A small solar panel has to be fixed in its plastic tray by a child, without liquid glue. The panel measures 30 by 35 mm and weighs 3.8 g; two of these parts hold it, one each side. The tray's floor has a 12 mm square window in the middle, and its pocket is 36 mm wide across the panel's 35 mm side. Under the panel, two solder pads stand 0.5 mm proud over the window, 3 mm from its middle each way, and two leads of 0.7 mm run from them down through notches in the window's edge. The panel warms in full sun and may be dropped with the toy. 200,000 a year.

Double-sided foam tape needs no curing and no skill, and it gives a little when panel and tray expand differently or the toy is dropped.

The thickness is settled by the give, not by what lies under the panel. A lead on its pad can stand 0.5 + 0.7 = 1.2 mm deep, more than the foam's 1 mm, but it hangs in the window and meets no floor. Warmed by 40 °C, the ABS tray outgrows the panel's glass-fibre board by about 0.05 mm at a strip's far corner, 20 mm from the middle, and 1 mm of foam takes that as a shear of 5%.

Each strip is 22 mm long and 6 mm wide. Between the window's edge, 6 mm from the middle, and the panel's edge at 17.5 mm there are 11.5 mm, so a strip need not be placed exactly. Two strips give 264 mm² of bond for a panel that weighs 0.04 N.

The outline is a rectangle with 0.5 mm corners, kiss-cut on its liner, so that a child can peel it off.

The model, in build123d:

```python
"""Panel strip. Double-sided foam tape."""

from build123d import *

STRIP = (22, 6, 1)


def outline(points, radius=0):
    points = [Vector(*p) for p in points]
    if sum(a.cross(b).Z for a, b in zip(points, points[1:] + points[:1])) < 0:
        points.reverse()
    face = Face(Wire.make_polygon(points))
    return face.fillet_2d(radius, face.vertices()) if radius else face


def rectangle(x0, x1, y0, y1, radius=0):
    return outline([(x0, y0), (x1, y0), (x1, y1), (x0, y1)], radius)


def centred(width, height, radius=0):
    return rectangle(-width / 2, width / 2, -height / 2, height / 2, radius)


def pad(sketch, start, end, draft=0, on=Plane.XY, mode=Mode.ADD):
    """Extrudes a sketch from start to end, narrowing by the draft."""
    way = 1 if end > start else -1
    face = on.offset(start).location * (sketch if way > 0 else -sketch)
    return extrude(face, abs(end - start), dir=on.z_dir * way, taper=draft, mode=mode)


with BuildPart() as strip:
    pad(centred(*STRIP[:2], 0.5), 0, STRIP[2])

result = strip.part
```
